Closes the motor end of a tiny gearmotor. Datum: output axis at x = 0, motor toward +x, outer bottom face at z = 0.
- Meets the case above at z 5.5: outline 23 x 12.4 mm centred at x 5.3, inner long walls 10.4 mm apart. Beside the motor a cross wall ends that room at x 6.47, with 0.6 mm radii in the corners. The two must line up.
- Motor: can 8 mm along x and 10 mm across, axis at x 11.6, lower end at z 2.6. It must not slide down. Two solder tabs reach z 1.2 at y ±3.2.
- A capacitor 2.2 mm thick lies at x 6.2, z 2.35.
- Two 1.1 mm wires leave at the output end, and pupils will tug at them.
- Four 1.2 mm screws at x -4.55 and 15.15, y ±4.55, with heads 2 mm wide and 0.7 mm high that must not stand out.
- The works should be visible. 12,000 a year.

Twelve thousand small shells a year suit injection moulding, and a translucent ABS shows what is inside. The walls are 1 mm, with half a degree of draft.

Four ribs on the long walls rise 1 mm past the seam and line the cover up inside the case. Two of them stand at x 5.3, which leaves 0.04 mm of clearance to the corner radii at the case's cross wall. At x 5.6 they would run 0.07 mm into these. A pad beside the tabs and two cut-down corner bosses end at z 2.4, so the motor can drop by only 0.2 mm. The space between pad and output end stays empty for capacitor and wires.

The wires leave through a notch 2.8 mm wide. Its mouth is flared, then it closes to 0.85 mm and pinches the 1.1 mm insulation. That steadies the wires but doesn't keep a tug off the solder: the land is only 0.55 mm long, and some 5 MPa on 0.55 x 0.7 mm, with friction of 0.4 on two sides, holds about 1.5 N per wire. A pupil easily pulls 10 N. So the two wires are tied together in a knot just inside the notch, with slack behind it, before the cover goes on. The knot is over 3 mm thick and can't pass the 0.85 mm gap, so a tug ends at the wall and not at the solder. The corners are notched 0.7 mm deep, so the screw heads end flush. There is also a 2.8 mm hole on the output axis.

CAD program (CadQuery, mm):

```python
"""Bottom cover."""

from math import atan2, degrees, hypot, radians, tan
import cadquery as cq

DRAFT = 0.5
CASE_L, CASE_W, CASE_R, CASE_X, WALL = 23, 12.4, 1.2, 5.3, 1
LOWER_SEAM = 5.5
CASE_SCREW_PITCH = (19.7, 9.1)
CORNER_BOSS_R = 1.65
SCREW_CHANNEL_W = 1.1
CASE_SCREW_HEAD = (2, 0.7)
CASE_SCREW_CLEAR = 1.3
HEAD_NOTCH_R = 1.15
BOTTOM_EDGE, BOTTOM_HOLE_D = 0.6, 2.8
LEAD_NOTCH = (2.8, 1.3)
LEAD_GRIP = 0.85  # behind its mouth the notch closes to this, and pinches the wires' insulation
FLOOR_UNDER = 14.6
STEP_PLAY = 0.1
LUG, LUG_X, LUG_TOP = (1.4, 1), (-1, 5.3), 6.5  # lugs that set the bottom cover in the middle case, clear of its corner radii
MOTOR_PAD, MOTOR_PAD_X = (1, 3), 8.6
END_PLAY = 0.2  # under the motor
ROOT_R = 0.3
MOTOR_D = 10
MOTOR_FLATS = 8
MOTOR_L = 12
MOTOR_Z = FLOOR_UNDER - MOTOR_L
MESHES = [(0.2, 9, 47), (0.25, 10, 38), (0.35, 7, 28), (0.4, 7, 23)]
IDLER_X = MESHES[3][0] * sum(MESHES[3][1:]) / 2
MOTOR_X = IDLER_X + MESHES[0][0] * sum(MESHES[0][1:]) / 2


def level(z, x=0):
    return cq.Workplane("XY", origin=(x, 0, z))


CASE_SCREWS = [(CASE_X + i * CASE_SCREW_PITCH[0] / 2, j * CASE_SCREW_PITCH[1] / 2) for i in (-1, 1) for j in (-1, 1)]


def lean(height):
    """How far a drafted wall moves over this height."""
    return height * tan(radians(DRAFT))


def case_sketch():
    return cq.Sketch().rect(CASE_L, CASE_W).vertices().fillet(CASE_R)


def room_sketch():
    """The inside of the case between its walls and corner bosses."""
    return (
        cq.Sketch()
        .rect(CASE_L - 2 * WALL, CASE_W - 2 * WALL)
        .rarray(*CASE_SCREW_PITCH, 2, 2)
        .circle(CORNER_BOSS_R, mode="s")
        .reset()
        .clean()
        .vertices()
        .fillet(2 * ROOT_R)
    )


def pocket_sketch(grow):
    """The motor's pocket at the lower seam. The two screws beside it run in channels that are open to it."""
    pocket = (
        cq.Sketch()
        .circle(MOTOR_D / 2 + grow)
        .rect(MOTOR_FLATS + 2 * grow, 2 * MOTOR_D, mode="i")
    )
    for x, y in CASE_SCREWS[2:]:
        dx = x - MOTOR_X
        pocket = (
            pocket.push([(dx / 2, y / 2)])
            .rect(hypot(dx, y), SCREW_CHANNEL_W, angle=degrees(atan2(y, dx)))
            .reset()
        )
    return pocket.clean()


def bottom_cover_room():
    width, mouth = LEAD_NOTCH
    # A room that narrows from its mouth by the draft, with a rounded floor
    room = (
        level(LOWER_SEAM, CASE_X)
        .placeSketch(room_sketch())
        .extrude(WALL - LOWER_SEAM, taper=DRAFT)
        .faces("<Z")
        .edges()
        .fillet(ROOT_R)
    )
    pocket = (
        level(LOWER_SEAM, MOTOR_X)
        .placeSketch(pocket_sketch(1.5 * STEP_PLAY))
        .extrude(MOTOR_Z - END_PLAY - LOWER_SEAM, taper=DRAFT)
    )
    # The leads' notch: a flared mouth, and a land that clamps them against the middle case. A knot inside it takes the tugs
    notch = (
        cq.Workplane("XZ", origin=(CASE_X - CASE_L / 2, 0, LOWER_SEAM))
        .polyline([(-WALL, 0), (-WALL, -mouth), (0, -mouth), (mouth - LEAD_GRIP, -LEAD_GRIP), (2 * WALL, -LEAD_GRIP), (2 * WALL, 0)])
        .close()
        .extrude(width / 2, both=True)
    )
    return room.union(pocket).union(notch)


room = bottom_cover_room()
lug_y = CASE_W / 2 - WALL - STEP_PLAY / 2 - LUG[1] / 2
cover = (
    level(LOWER_SEAM, CASE_X)
    .placeSketch(case_sketch())
    .extrude(-LOWER_SEAM, taper=DRAFT)
    .faces("<Z")
    .edges()
    .chamfer(BOTTOM_EDGE)
    .cut(room)
)

# Ribs on the long walls, whose tips stand inside the middle case
ribs = (
    level(WALL)
    .pushPoints([(x, side * (lug_y + LUG[1] / 4)) for x in LUG_X for side in (-1, 1)])
    .rect(LUG[0], 1.5 * LUG[1])
    .extrude(LOWER_SEAM - WALL, taper=DRAFT)
)
tips = (
    level(LOWER_SEAM)
    .pushPoints([(x, side * (lug_y + lean(LOWER_SEAM) / 2)) for x in LUG_X for side in (-1, 1)])
    .rect(LUG[0] - 2 * lean(LOWER_SEAM), LUG[1] - lean(LOWER_SEAM))
    .extrude(LUG_TOP - LOWER_SEAM, taper=6 * DRAFT)
)

# This pad and the two corner bosses keep the motor in its pocket
pad = level(WALL, MOTOR_PAD_X).rect(*MOTOR_PAD).extrude(MOTOR_Z - END_PLAY - WALL, taper=DRAFT)
cover = cover.union(ribs).union(tips).union(pad)

bottom_hole = level(0).circle(BOTTOM_HOLE_D / 2).extrude(WALL)
screw_holes = level(0).pushPoints(CASE_SCREWS).circle(CASE_SCREW_CLEAR / 2).extrude(LOWER_SEAM)

# The corners are notched for the screw heads
head_notches = (
    level(0)
    .pushPoints([(x + (x - CASE_X) / abs(x - CASE_X) * HEAD_NOTCH_R, y + y / abs(y) * HEAD_NOTCH_R) for x, y in CASE_SCREWS])
    .rect(4 * HEAD_NOTCH_R, 4 * HEAD_NOTCH_R)
    .extrude(CASE_SCREW_HEAD[1])
    .edges("|Z")
    .fillet(HEAD_NOTCH_R)
)

result = cover.cut(bottom_hole).cut(screw_holes).cut(head_notches)
```
